At each end of its stroke, the flat face of an air cylinder's piston lands on this ring instead of on the end cap.

- The cap's recess, from its floor: 31.2 mm in diameter for the first 1 mm, then 30 mm up to the cap's inner face at 2 mm. The ring must stay in without glue or tools.
- It may stand up to 1.5 mm proud of that face.
- A rod of 16 mm runs through the middle, in a bush whose seat opens to 18.5 mm; leave both clear.
- Worst arrival: 0.64 J, while 2,500 N of air thrust and weight keep pushing. Metal must not meet.
- Air enters outside the ring, in a 50 mm bore, and must reach the whole piston at once when it sets off again.
- Filtered air and grease, -20 to 80 °C.
- 10,000 a year.

The ring has to absorb a blow and snap into an undercut, so it is moulded in TPU of 95 Shore A.

It is 3.25 mm thick, 2 mm in the recess and 1.25 mm proud, with a 21 mm bore. I estimate 6.7 kN/mm. Then ½ × 6,700 × x² = 640 + 2,500x gives a squeeze of 0.95 mm, which leaves 0.3 mm before metal meets. Stiffness and life are to be tested.

A barb of 31.0 mm, 0.9 mm long, sits in the undercut. It overlaps the 30 mm mouth by 0.5 mm all round, which the soft ring gives on the way in. The mould parts at the back of this barb.

Four radial grooves, 2 mm wide, cut through the proud part. Without them the starting air would act only outside the ring, on 1,266 mm² instead of 1,762 mm².

The model, in FreeCAD:

```python
"""Stop ring. Its barb snaps into the cap."""

import FreeCAD as App
import Part
from FreeCAD import Vector

STOP_SEAT_D, STOP_SEAT_L = 30, 2
STOP_CATCH_D, STOP_CATCH_L = 31.2, 1
LEAD = 0.5  # straight length of the barb, behind its sloped lead-in
STOP_PROUD, STOP_ID, STOP_PLAY = 1.25, 21, 0.1
STOP_T = STOP_SEAT_L + STOP_PROUD
STOP_VENTS, STOP_VENT_W = 4, 2
STOP_BARB_L = STOP_CATCH_L - STOP_PLAY


def half_section(points):
    """The section of a round piece about Z, from (diameter, z) corners."""
    corners = [Vector(d / 2, 0, z) for d, z in points]
    return Part.Face(Part.makePolygon(corners + corners[:1]))


body, barb = STOP_SEAT_D - STOP_PLAY, STOP_CATCH_D - 2 * STOP_PLAY
ring = half_section([(STOP_ID, 0), (body, 0), (barb, STOP_BARB_L - LEAD), (barb, STOP_BARB_L), (body, STOP_BARB_L),
                     (body - STOP_PLAY, STOP_T), (STOP_ID + STOP_PLAY, STOP_T)]).revolve(Vector(0, 0, 0), Vector(0, 0, 1), 360)

vent_l = STOP_SEAT_D - STOP_ID
vent = Part.makeBox(vent_l, STOP_VENT_W, STOP_PROUD,
                    Vector((STOP_ID + STOP_SEAT_D) / 4 - vent_l / 2, -STOP_VENT_W / 2, STOP_T - STOP_PROUD))
vents = [vent.rotated(Vector(0, 0, 0), Vector(0, 0, 1), i * 360 / STOP_VENTS) for i in range(STOP_VENTS)]

result = ring.cut(vents)
Part.show(result)
```
